It closes a splash-exposed electronics housing, carries a turning spray head on its top and is needed once a year. In mm from the middle of the seam (right, back, up), a 2×1.5 tongue on the base presses along a 204×154 rectangle into a 6×4 foam ring that this lid holds; the base's four 4 mm hinge lugs stand 4.3 and 12.9 either side of ±66, with 3 mm pins at (±66, 88, 0); 1.6 mm wire bails, 20.6 inside, each pull down with up to 275 N, their undersides at (±75.5, −83.1, 8.8); and a 3 mm padlock passes at (−38, −86.5). The head's foot, placed by two 3×8 dowels at (−24.5, 14) and (25.8, −15) that stand 3 proud, brings 1.1 N m of twist, while water may press on the walls with 0.1 bar and must not get in.

Water must stay out from above, so nothing pierces the top. The dowels sit in blind bosses, 8 mm across, with holes 5 mm deep and 3 mm of plastic below them.

The lid is printed in PETG, standing on its top. That way the seal's groove lies open upward and needs no support; rim, tab, keepers and hinge lugs do. The groove is 6.4 mm wide and 4 mm deep and leaves 1.8 mm of rim on either side.

The top is 3 mm thick. Under 0.1 bar its stress is about 0.43 × 0.01 × (143 / 3)² = 10 MPa, a quarter of what printed PETG holds.

Three lugs per hinge fit between the base's with 0.3 mm gaps, and their 3.3 mm holes turn freely on the pins. Each bail drops behind a lip on a keeper 15.4 mm wide, well inside its legs. A tab at the front serves as a handle and takes the padlock.

The model, in CadQuery:

```python
"""Lid, as it sits on the box: z = 0 is the box's underside, 75 below the seam."""

import math
import cadquery as cq

BOX_L, BOX_W, BOX_H = 200, 150, 105  # over the walls at the seam; over the lid
SEAM = 75
LID_WALL = 3
DRAFT = 1
CORNER_R, EDGE_R, INNER_R = 4, 2.5, 2
RIM = 7
RIM_R = 7
RIM_TOP = 81.5
RIM_X, RIM_Y = BOX_L / 2 + RIM, BOX_W / 2 + RIM
ROOT_Y = RIM_Y - 1  # tabs and lugs start inside the rim
SEAL_OUT, SEAL_R = 2, 4  # middle of tongue, gasket and groove, outside the wall
GROOVE_W, GROOVE_H = 6.4, 4
PADLOCK_X, PADLOCK_Y, PADLOCK_D = -38, -86.5, 4
GRIP_LEFT, GRIP_RIGHT, GRIP_OUT, GRIP_NOSE = -46, -2, 10, 4  # the lid's tab
GRIP_LEFT_RUN, GRIP_RIGHT_RUN, GRIP_BLEND = 5, 2.5, 4
HINGE_X, HINGE_Y, HINGE_R = 66, RIM_Y + 6, 4
HINGE_PIN_D = 3
HINGE_PLAY = 0.3
HINGE_LUG = 4
LID_LUGS = [k * (HINGE_LUG + HINGE_PLAY) for k in (-2, 0, 2)]
LATCH_X = 75.5
BAIL_SEAT = (83.1, 84.2)
KEEPER_W, KEEPER_FRONT, KEEPER_TOP = 15.4, 86.2, 86.5
LATCH_PLAY = 0.25
BAIL_D = 1.6
BAIL_SHORT = 0.4  # the free bail is so much shorter than it sits: 0.25 takes up the play of pin and eyes, the rest pulls 100 N
PAN_X, PAN_Y, FOOT_TURN = -10, 1, -30
TRAY_T = 1.5
PADS_SHIFT = (10, 4)
PAD_T = 1.5
LOCATOR_L = 8
LOCATOR_PITCH = 58
LOCATOR_DEEP, LOCATOR_HOLE, LOCATOR_BOSS = LOCATOR_L - PAD_T - TRAY_T, 3.2, 8


def polar(radius, degrees):
    return radius * math.cos(math.radians(degrees)), radius * math.sin(math.radians(degrees))


ON_LID = cq.Plane(origin=(PAN_X, PAN_Y, BOX_H), xDir=(*polar(1, FOOT_TURN), 0), normal=(0, 0, 1))
LOCATORS = [(PADS_SHIFT[0] + side * LOCATOR_PITCH / 2, PADS_SHIFT[1]) for side in (-1, 1)]
LATCHES, HINGES = (-LATCH_X, LATCH_X), (-HINGE_X, HINGE_X)
FRONT = cq.Plane(origin=(0, 0, 0), xDir=(0, -1, 0), normal=(-1, 0, 0))  # side views of the latch


def level(z):
    return cq.Workplane("XY", origin=(0, 0, z))


def tub(z, length, width, depth, draft, corner, edge):
    """A tapered block with round corners, and a round edge at its far face."""
    return (
        level(z)
        .rect(length, width)
        .extrude(depth, taper=draft)
        .edges("not #Z")
        .fillet(corner)
        .faces(">Z")
        .edges()
        .fillet(edge)
    )


def slab(length, width, height, corner):
    """A straight block on the seam with round corners."""
    return level(SEAM).rect(length, width).extrude(height).edges("|Z").fillet(corner)


def seal_line(width, height):
    """A band along the seal between base and lid."""
    outer, inner = (
        slab(BOX_L + 2 * SEAL_OUT + side * width, BOX_W + 2 * SEAL_OUT + side * width, height, SEAL_R + side * width / 2)
        for side in (1, -1)
    )
    return outer.cut(inner)


seat = BAIL_SEAT[1] - BAIL_D / 2 + BAIL_SHORT
lip = BAIL_SEAT[0] + BAIL_D / 2 + LATCH_PLAY

# tab to lift and lock it by
root, foot, front = -ROOT_Y, -RIM_Y + 0.2, -RIM_Y - GRIP_OUT
left, right = GRIP_LEFT - GRIP_LEFT_RUN, GRIP_RIGHT + GRIP_RIGHT_RUN
grip = (
    level(SEAM)
    .polyline([
        (GRIP_LEFT, front), (GRIP_RIGHT, front), (right, foot), (right + GRIP_BLEND, foot),
        (right + GRIP_BLEND, root), (left - GRIP_BLEND, root), (left - GRIP_BLEND, foot), (left, foot),
    ])
    .close()
    .extrude(RIM_TOP - SEAM)
)
grip = (
    grip.edges("|Z")
    .edges(cq.selectors.BoxSelector((left - 1, foot - 0.1, SEAM), (right + 1, foot + 0.1, RIM_TOP)))
    .fillet(GRIP_BLEND)
)
grip = grip.edges("|Z and <Y").fillet(3)
grip = grip.cut(
    cq.Workplane(FRONT)
    .polyline([(ROOT_Y, RIM_TOP), (RIM_Y + GRIP_OUT + 1, SEAM + GRIP_NOSE), (RIM_Y + GRIP_OUT + 1, RIM_TOP)])
    .close()
    .extrude(BOX_L, both=True)
)
padlock_hole = (
    cq.Workplane("XY", origin=(PADLOCK_X, PADLOCK_Y, SEAM)).circle(PADLOCK_D / 2).extrude(RIM_TOP - SEAM)
)

lid = slab(2 * RIM_X, 2 * RIM_Y, RIM_TOP - SEAM, RIM_R).faces(">Z").edges().fillet(0.8)
lid = lid.union(tub(RIM_TOP, BOX_L, BOX_W, BOX_H - RIM_TOP, DRAFT, CORNER_R, EDGE_R))
lid = lid.union(grip).cut(padlock_hole)

# keepers for the bails
keeper = (
    cq.Workplane(FRONT)
    .polyline([
        (ROOT_Y, SEAM), (KEEPER_FRONT, SEAM), (KEEPER_FRONT, KEEPER_TOP),
        (lip, KEEPER_TOP), (lip, seat), (ROOT_Y, seat),
    ])
    .close()
    .extrude(KEEPER_W / 2, both=True)
    .edges("|X and >Z")
    .fillet(0.8)
)
for x in LATCHES:
    lid = lid.union(keeper.translate((x, 0, 0)))

# hinge lugs
lug = (
    cq.Workplane("YZ", origin=(-HINGE_LUG / 2, HINGE_Y, SEAM))
    .circle(HINGE_R)
    .extrude(HINGE_LUG)
    .polyline([
        (0, 0), polar(HINGE_R, 35), (0, RIM_TOP - SEAM),
        (ROOT_Y - HINGE_Y, RIM_TOP - SEAM), (ROOT_Y - HINGE_Y, 0),
    ])
    .close()
    .extrude(HINGE_LUG)
    .moveTo(0, 0)
    .circle((HINGE_PIN_D + HINGE_PLAY) / 2)
    .cutBlind(HINGE_LUG)
)
for x in HINGES:
    for at in LID_LUGS:
        lid = lid.union(lug.translate((x + at, 0, 0)))

# room and gasket groove
lid = lid.cut(
    tub(SEAM, BOX_L - 2 * LID_WALL, BOX_W - 2 * LID_WALL, BOX_H - LID_WALL - SEAM, DRAFT, INNER_R, INNER_R - 0.3)
)
lid = lid.cut(seal_line(GROOVE_W, GROOVE_H))

# blind bosses for the dowels of the turret's foot
bosses = cq.Workplane(ON_LID).pushPoints(LOCATORS).circle(LOCATOR_BOSS / 2).extrude(-(LOCATOR_DEEP + LID_WALL))
holes = cq.Workplane(ON_LID).pushPoints(LOCATORS).circle(LOCATOR_HOLE / 2).extrude(-LOCATOR_DEEP)
lid = lid.union(bosses).cut(holes)

result = lid
```
